An orbiting sanding pad and the counterweight opposite it lie at different heights, which leaves a tilting imbalance. To cancel it, about 205 g mm is needed on the pad's side of the spindle, just above a shoulder of the eccentric, not counting screws. From the spindle's axis, with x toward the pad, that shoulder has two M3 threads at a radius of 17.5 mm, 25° to each side of x, and a 22 mm hub rises through it. Everything within a radius of 33 mm turns freely, but fixed screw heads hang 5.8 mm above the shoulder. The speed reaches 10,000 rpm in dusty air. Quantity: 200 a year.

Height is short, so the weight has to be dense and flat. Steel plate of 3 mm with button-head screws stands 4.7 mm high and clears the fixed heads by about 1 mm.

The shape is a 120° piece of a ring, from a radius of 12.5 to 26 mm. All of its mass lies on the pad's side, and it clears the hub by 1.5 mm. Less the two screw holes it weighs about 12 g and gives 205 g mm. A full ring would add mass that cancels itself.

At 10,000 rpm it pulls outward with 0.000205 × 1,047² = 225 N, or 112 N on each M3 screw, which the clamped joint holds by friction. S235 is cut on the laser, which repeats the outline and so the balance. The piece is tumbled to take off burrs and zinc plated against rust.

The part in CadQuery (millimetres):

```python
"""Trim weight."""

import math
import cadquery as cq

CLEAR = {3: 3.4, 4: 4.5, 5: 5.5, 6: 6.6}
WEIGHT_T, TRIM_BORE, TRIM_PCD, TRIM_SCREW_ANGLE = 3, 25, 35, 25
TRIM_WEIGHT_R = 26
TRIM_ANGLE = 60


def polar(r, angle):
    return r * math.cos(math.radians(angle)), r * math.sin(math.radians(angle))


WEIGHT_SCREWS = [polar(TRIM_PCD / 2, side * TRIM_SCREW_ANGLE) for side in (1, -1)]


weight = (
    cq.Workplane("XY")
    .moveTo(*polar(TRIM_WEIGHT_R, -TRIM_ANGLE))
    .threePointArc((TRIM_WEIGHT_R, 0), polar(TRIM_WEIGHT_R, TRIM_ANGLE))
    .lineTo(*polar(TRIM_BORE / 2, TRIM_ANGLE))
    .threePointArc((TRIM_BORE / 2, 0), polar(TRIM_BORE / 2, -TRIM_ANGLE))
    .close()
    .extrude(WEIGHT_T)
    .edges("|Z")
    .fillet(1.5)
    .faces(">Z")
    .workplane(origin=(0, 0, 0))
    .pushPoints(WEIGHT_SCREWS)
    .hole(CLEAR[3])
)

result = weight
```
